Between the screw cap and the filling neck of a drone's pesticide tank there must be a seal that a hand-tightened cap can close and that stays in the cap when it is taken off. The neck's lip is a flat ring, 74 mm inside and 77 mm outside; the cap is bored 81 mm, may sit 0.5 mm off centre, and comes to rest with its flat ceiling 1.7 mm above the lip. A nut 20 mm across its corners occupies the middle of the ceiling. The liquids include oily mixes, the cap is opened at every refill, and the yearly need is 400.

Oily pesticide rules out the cheaper rubbers that swell in it, so the seal is FKM. A flat lip under a flat ceiling needs only a flat ring, cut from 2 mm sheet with a steel-rule die, a cheap tool for 400 a year.

The 1.7 mm gap squeezes the 2 mm sheet by 0.3 mm, or 15%. The lip is just 1.5 mm wide, so hand force is enough for that.

The outside is 81.7 mm, 0.7 mm over the cap's bore, so that the ring grips there and comes away with the cap. Less would not be sure: a steel-rule die holds only about ±0.4 mm at this size, so a ring meant to be 81.3 mm could come out at 80.9 mm, lie loose in the 81 mm bore and drop out. At 81.7 mm even the smallest ring is 0.3 mm over the bore; the largest, 1.1 mm over, may bow a little until the lip presses it flat. The inside is 67 mm, which reaches 3.5 mm inward of the lip. With the cap 0.5 mm off centre the lip still lands wholly on rubber, and the nut in the middle stays free.

The part in CadQuery (millimetres):

```python
"""Filler gasket."""

import cadquery as cq

FILLER_D = 80
FILLER_PLAY = 0.5
GASKET_T = 2
GASKET_W = 7
GASKET_GRIP = 0.7  # over the filler cap's bore, since a steel-rule die holds only 0.4 either way
LID_BORE = FILLER_D + 2 * FILLER_PLAY
FILLER_GASKET = (LID_BORE + GASKET_GRIP, LID_BORE - 2 * GASKET_W)


def flat_ring(outside, inside, thickness):
    return cq.Workplane("XY").circle(outside / 2).circle(inside / 2).extrude(thickness)


result = flat_ring(*FILLER_GASKET, GASKET_T)
```
